Behind the piston of a small air cylinder, a rod has to pass through the rear guide and carry a screw-on stop sleeve with its lock nut, both M5. Measured from its face on the piston, it receives a 3.98 mm spigot for 3.5 mm and an M4 stud from 5.5 to 11 mm; the 6.03 mm guide and its lip seal (5.7 mm free bore) end 10 mm away when retracted, and the rod travels 10.4 mm forward through them. The sleeve's thread comes as near as 24.4 mm, the nut's far face goes out to 50.4 mm, the stud joint is tightened to 3 N·m (3.5 kN) from the free end, the sleeve passes on blows of 500 N, and 4,000 rods are needed a year.

Guide and seal must always meet smooth rod: 10 mm plus 10.4 of travel gives 20.4 mm of ground and chromed length, 5.98 mm finished. A 2 mm taper then drops to M5. The thread starts at 23.5 mm, before the sleeve's nearest position, and the rod ends at 51, just past the nut's farthest.

The socket is bored 4 mm plain for its first 4 mm to centre the spigot, then tapped M4, with full thread down to 11.5 mm. That leaves a wall just under 1 mm: 3,500 N on the 13.2 mm² at its chamfered mouth is 265 MPa, which quenched and tempered 42CrMo4 carries easily.

For tightening, a 2.5 mm hexagon is broached 3 mm deep into the free end. It needs no flats on the running surface, and it also holds the rod while the sleeve is set.

The part in CadQuery (millimetres):

```python
"""Rear rod. z = 0 bears on the piston; a smooth length for the seal, then the adjuster's M5 thread. A key in its tip tightens or holds it."""

from math import radians, tan
import cadquery as cq

STROKE = 10
TRAVEL = STROKE + 0.4  # between the bumpers: the stroke's tolerance is +1 / 0
ROD_NOMINAL = 6
M4, M4_PITCH, M4_DRILL = 4, 0.7, 3.3
M5 = 5
TAP_LEAD = 1.5  # pitches that a tap goes past the full thread
EDGE = 0.15
SEAT_L = 7
BOSS_PROUD = 1.5
BUMPER_T = 1.5
END_STOP = SEAT_L + BUMPER_T  # from the body's end face to the bumper's face
CHROME = 0.02
ROD_D = ROD_NOMINAL - 0.02 - 2 * CHROME
SOCKET_THREAD_L = 11.5 + TAP_LEAD * M4_PITCH
SOCKET_DRILL_L = 14
REAR_ROD_L = 51  # ends just past the lock nut's farthest place
REAR_SMOOTH_L = END_STOP + BOSS_PROUD + TRAVEL
REAR_LEAD_L = 2  # lead-in for the rod seal
THREAD_CHAMFER = 0.5
KEY_FLATS = 2.5  # hexagon socket in the rear tip, as in an ISO 4026 M5 screw
KEY_L = 3
KEY_DRILL = 2.55
KEY_DRILL_L = 4
KEY_MOUTH_D = 3.1


def point_length(d):
    """Length of the 118 degree point of a drill."""
    return d / 2 / tan(radians(59))


def turned(points):
    """The solid turned about Z from the half section through points (radius, z)."""
    return cq.Workplane("XZ").polyline(points).close().revolve(360, (0, 0), (0, 1))


blank = turned([(0, 0), (ROD_D / 2, 0), (ROD_D / 2, REAR_SMOOTH_L), (M5 / 2, REAR_SMOOTH_L + REAR_LEAD_L), (M5 / 2, REAR_ROD_L), (0, REAR_ROD_L)])
socket = turned(
    [
        (0, 0),
        (M4 / 2, 0),
        (M4 / 2, SOCKET_THREAD_L),
        (M4_DRILL / 2, SOCKET_THREAD_L),
        (M4_DRILL / 2, SOCKET_DRILL_L),
        (0, SOCKET_DRILL_L + point_length(M4_DRILL)),
    ]
)  # its mouth is bored plain, as the spigot's pilot
key_sink_l = (KEY_MOUTH_D - KEY_DRILL) / 2 / tan(radians(30))
key_bore = turned(
    [
        (0, REAR_ROD_L),
        (KEY_MOUTH_D / 2, REAR_ROD_L),
        (KEY_DRILL / 2, REAR_ROD_L - key_sink_l),
        (KEY_DRILL / 2, REAR_ROD_L - KEY_DRILL_L),
        (0, REAR_ROD_L - KEY_DRILL_L - point_length(KEY_DRILL)),
    ]
)
key = (
    cq.Workplane("XY", origin=(0, 0, REAR_ROD_L))
    .polygon(6, KEY_FLATS, circumscribed=True)
    .extrude(-KEY_L)
    .rotate((0, 0, 0), (0, 0, 1), 30)
)

rod = blank.faces(">Z").edges().chamfer(THREAD_CHAMFER)
rod = rod.cut(socket).faces("<Z").edges(cq.selectors.RadiusNthSelector(0)).chamfer(EDGE)
result = rod.cut(key_bore).cut(key)
```
